Close the back of the hollow tine that also carries a grapple jaw's pivot. Its side walls stand 50 mm apart. With the pivot as origin, x toward the tip and y up, their back edge wraps R55 round the hub from heading 170° to 105°, runs straight to R87 about (163, 12), straight again, then follows R450 about (139, −388) to the solid tip at (586, −443). At 170° the back meets the strip that closes the belly. The hub is 84 mm in diameter. Inside the wall nearer the grapple's middle lies a 6 mm doubler, R49 round the pivot.

On the first straight sits a stop lug, 35 mm wide and 72 mm long at its base, centred between the walls and welded all round with 8 mm fillets. It can press with 53 kN when the open grapple is leaned on. The stop then pushes it toward the tip, almost along the strip, on a line that passes 66 mm from the middle of its base. The box must stay sealed in mud and rain. We need 300 yearly.

One continuous strip, about 1,000 mm long, closes the whole edge, so there is no cross joint under the lug. I cut it by laser from 5 mm wear plate, 450 HB, 50 mm wide to fill the gap between the walls, and roll it to the three radii.

The lug's sides lie only 7.5 mm from the walls, and its 8 mm fillets reach across to them. The strip passes the load sideways in shear. Over two lines 72 mm long, 53 kN makes 53,000/(2 × 72 × 5) = 74 MPa.

But the push also tips the lug. At the ends of its base this adds up to 53,000 × 66/(2 × 72²/6 × 5) = 405 MPa of shear, square to the strip. The weld metal along the strip's edges yields in shear at about 270 MPa, so the seams can crack there and let water in. As drawn, the lug is too short for 53 kN. Its base must become 100 mm long, with a heel 20 mm high that runs 28 mm further toward the pivot, under the stop. The push then passes 62 mm from the middle of the base and adds 53,000 × 62/(2 × 100²/6 × 5) = 197 MPa, while the shear along the strip falls to 53 MPa. The strip itself stays as it is.

Round the pivot the inner face has a radius of 50 mm, which leaves 8 mm to the hub but only 1 mm to the doubler. The strip touches neither, but its inner radius may come out at most 1 mm small, and no fillet fits on the doubler's rim there. It lies flush with the walls' edges for an outside seam, and its far end butts on the solid tip.

CAD program (build123d, mm):

```python
"""Pivot back."""

from math import acos, atan2, cos, degrees, dist, radians, sin
from build123d import *

NOSE = (163, 12, 87)
BACK = (139, -388, 450)
LOBE = (24, -52, 88)
HUB_RING = (0, 0, 55)
JOINT_BACK = -7
SKIN_T = 4
STRIP_T = 5
LEFT_W = 58


def on(circle, heading, inset=0):
    x, y, r = circle[:3]
    return x + (r - inset) * cos(radians(heading)), y + (r - inset) * sin(radians(heading))


def heading(a, b):
    return degrees(atan2(b[1] - a[1], b[0] - a[0]))


def tangent(a, b):
    """Heading of the outward normal of the straight from circle a to circle b."""
    return heading(a, b) + degrees(acos((a[2] - b[2]) / dist(a[:2], b[:2])))


def belt(*circles, first=None, last=None):
    """The turns of a belt laid round circles: closed, or open between two headings."""
    normals = [tangent(a, b) for a, b in zip(circles, circles[1:])]
    if first is None:
        first = last = tangent(circles[-1], circles[0])
    return [(*circle, a, b) for circle, a, b in zip(circles, [first, *normals], [*normals, last])]


def swing(turn):
    """Degrees through which the normal swings in a turn: negative round a convex one."""
    _, _, r, a, b = turn
    return -((a - b) % 360) if r > 0 else (b - a) % 360


def outline(*items, mode=Mode.ADD):
    """A face through corners and turns, joined by straights."""
    ends = [(item, item) if len(item) == 2 else (on(item, item[3]), on(item, item[4])) for item in items]
    with BuildLine() as rim:
        for item, (start, end), (following, _) in zip(items, ends, ends[1:] + ends[:1]):
            if dist(start, end) > 1e-6:
                ThreePointArc(start, on(item, item[3] + swing(item) / 2), end)
            if dist(end, following) > 1e-6:
                Line(end, following)
    make_face(rim.edges(), mode=mode)


HUB_JOINT = tangent(LOBE, HUB_RING)
PIVOT_BACK_RUN = belt(HUB_RING, NOSE, BACK, first=HUB_JOINT, last=JOINT_BACK)
LEFT_CORE = LEFT_W - 2 * SKIN_T
run = PIVOT_BACK_RUN
width = LEFT_CORE

inside = [(x, y, STRIP_T - r, b + 180, a + 180) for x, y, r, a, b in reversed(run)]
with BuildPart() as part:
    with BuildSketch():
        outline(*run, *inside)
    extrude(amount=width)

result = part.part
```
